Two halves close a robot's forearm, left and right of its middle plane. Both should have one shape: 100 a year in one colour and 100 in another.

Origin: centre of the forearm's top face; depths run down toward the wrist.
- Frame: two plates front and back, 41.5 to 47.5 mm from the centre, their edges 31 mm to each side. M3 threads in those edges at 28 and 160 mm. Two rungs, just as wide, join the plates at 0 to 8 and 174 to 182 mm.
- M4 screw heads stand 4 mm proud of the plates, 23 mm to each side, at 4 and 178 mm. A cable lies up to 5.4 mm outside one plate.
- Wrist: pivots front to back at 228 mm between the plates; 42.5 mm radius, 40.5 mm to front and back.
- The elbow's cover ends 2 mm above the origin and turns against this one.
- Shop's largest piece: 165 x 165 x 300 mm.

The cable fixes the depth. It reaches 52.9 mm from the centre, so the inside goes to 53.5 and, with a 1.5 mm wall, the outside to 55. Sideways the shell stops at 39 mm, just enough over the frame's edges for a screw's head to sit in a well.

One half is 261.5 mm long, so it prints whole in PA12. It is the same front and back, so turned half round it is also the other half; only the paint differs.

The wrist needs a fork. From 184 mm down the shell is cut away between the plates, 42.3 mm to front and back, which clears the turning wrist by 1.5 mm or more. The top end opens round the plates, the upper rung and the screw heads, and stays 3.5 mm clear of the elbow's cover.

Four posts, 10 mm thick, stand on the frame's edges, with 3 mm floors under the M3 heads. Each narrow face has seven vent slots.

The part in build123d (millimetres):

```python
"""Forearm shell."""

import functools
from build123d import *

X, Y, Z = Vector(1, 0, 0), Vector(0, 1, 0), Vector(0, 0, 1)
FOOT = (Align.CENTER, Align.CENTER, Align.MIN)
CLEAR = {2.5: 2.9, 3: 3.4, 4: 4.5, 5: 5.5, 6: 6.6, 8: 9.0}
SKIN, WALL = 1.5, 2  # printed covers: those that stand on posts, and those that are screwed through their wall
SEAM = 0.2  # half the gap between two covers
POST_D, POST_BORE, POST_FLOOR = 10, 6.5, 3  # screw posts of the covers
VENT_W, VENT_SLOT, VENT_PITCH, VENT_ROWS, VENT_PAIR = 19, 2, 4.5, 7, 24
WRIST_Y = 41.5
THIN_T = 6
FORE_HALF = (39, 55)
FORE_END = -263
FORE_NOTCH = -184
FORE_PLATE_W = 31
FORE_SCREW = 23
FORE_COVER_SCREWS = (28, 160)


def box(x, y, z, mode=Mode.ADD):
    """A block between the limits x, y and z."""
    with Locations((sum(x) / 2, sum(y) / 2, sum(z) / 2)):
        Box(*(abs(b - a) for a, b in (x, y, z)), mode=mode)


def both(half):
    return -half, half


def pins(points, way, d, length, mode=Mode.ADD):
    """Cylinders that start at the points and run along way."""
    with Locations(*[Plane(Vector(p), z_dir=way).location for p in points]):
        Cylinder(d / 2, length, align=FOOT, mode=mode)


def holes(points, way, d, depth):
    pins(points, way, d, depth, Mode.SUBTRACT)


def outline(corners, plane=Plane.XY):
    """A face through corners (u, v) or (u, v, radius)."""
    with BuildSketch() as sketch:
        Polygon(*[c[:2] for c in corners], align=None)
        for u, v, r in (c for c in corners if len(c) > 2 and c[2] > 0):
            fillet(sketch.vertices().sort_by_distance((u, v, 0))[0], r)
    face = sketch.sketch.face()
    return plane * (face if face.normal_at().Z > 0 else -face)


def across(axis, at):
    """The sketch plane square to an axis: (y, z) on X, (x, z) on Y, (x, y) on Z."""
    return {"X": Plane.YZ.offset(at), "Y": Plane.XZ.offset(-at), "Z": Plane.XY.offset(at)}[axis]


def prism(corners, axis, span, mode=Mode.ADD):
    extrude(outline(corners, across(axis, span[0])), span[1] - span[0], dir={"X": X, "Y": Y, "Z": Z}[axis], mode=mode)


def shell(skin, wall=SKIN):
    add(skin(0))
    add(skin(wall), mode=Mode.SUBTRACT)


def keep(x=both(2000), y=both(2000), z=both(2000)):
    box(x, y, z, Mode.INTERSECT)


def vents(centre, way, along, depth=14, blocks=2):
    """Blocks of slots, cut from centre along way; the slots lie along the second direction."""
    with Locations(Plane(Vector(centre), x_dir=along, z_dir=way).location), GridLocations(VENT_PAIR, VENT_PITCH, blocks, VENT_ROWS):
        Box(VENT_W, VENT_SLOT, depth, align=FOOT, mode=Mode.SUBTRACT)


def posts(skin, points, way, d=POST_D, reach=120):
    """Posts from the points out to the cover's wall."""
    with Locations(*[Plane(Vector(p), z_dir=way).location for p in points]):
        stock = Cylinder(d / 2, reach, align=FOOT, mode=Mode.PRIVATE)
    for post in stock.solids():
        add(post & skin(WALL / 2))


def screw_posts(skin, points, way, m=3, reach=120):
    """Posts that stand on the frame at the points, each with a deep well for the head of its screw."""
    grow = 2 * (m - 3)
    posts(skin, points, way, POST_D + grow, reach)
    holes([Vector(p) + way * POST_FLOOR for p in points], way, POST_BORE + grow, reach)
    holes(points, way, CLEAR[m], POST_FLOOR)


@functools.cache
def fore_skin(i):
    """From the centre of the forearm's top face."""
    hx, hy = FORE_HALF
    with BuildPart() as p:
        prism([(-hx + i, -1.5 - i, 12 - i), (hx - i, -1.5 - i, 12 - i), (hx - i, FORE_END + i, 24 - i), (-hx + i, FORE_END + i, 24 - i)], "Y", both(hy - i))
        fillet([e for f in p.faces().filter_by(Axis.Y) for e in f.edges()], 9 - i)
    return p.part


@functools.cache
def make_forearm_shell():
    with BuildPart() as p:
        shell(fore_skin)
        keep(x=(SEAM, 100))
        box(both(50), both(WRIST_Y + 0.8), (FORE_END, FORE_NOTCH), Mode.SUBTRACT)
        box(both(FORE_PLATE_W + 0.5), both(WRIST_Y + THIN_T + 0.5), (-6, 0), Mode.SUBTRACT)
        box(both(FORE_SCREW + 4), both(WRIST_Y + THIN_T + 4.5), (-6, 0), Mode.SUBTRACT)
        for s in (1, -1):
            vents((18, s * FORE_HALF[1], -48), Y * -s, X, 4, 1)
        screw_posts(fore_skin, [(FORE_PLATE_W, s * (WRIST_Y + THIN_T / 2), -z) for s in (1, -1) for z in FORE_COVER_SCREWS], X)
    return p.part


result = make_forearm_shell()
```
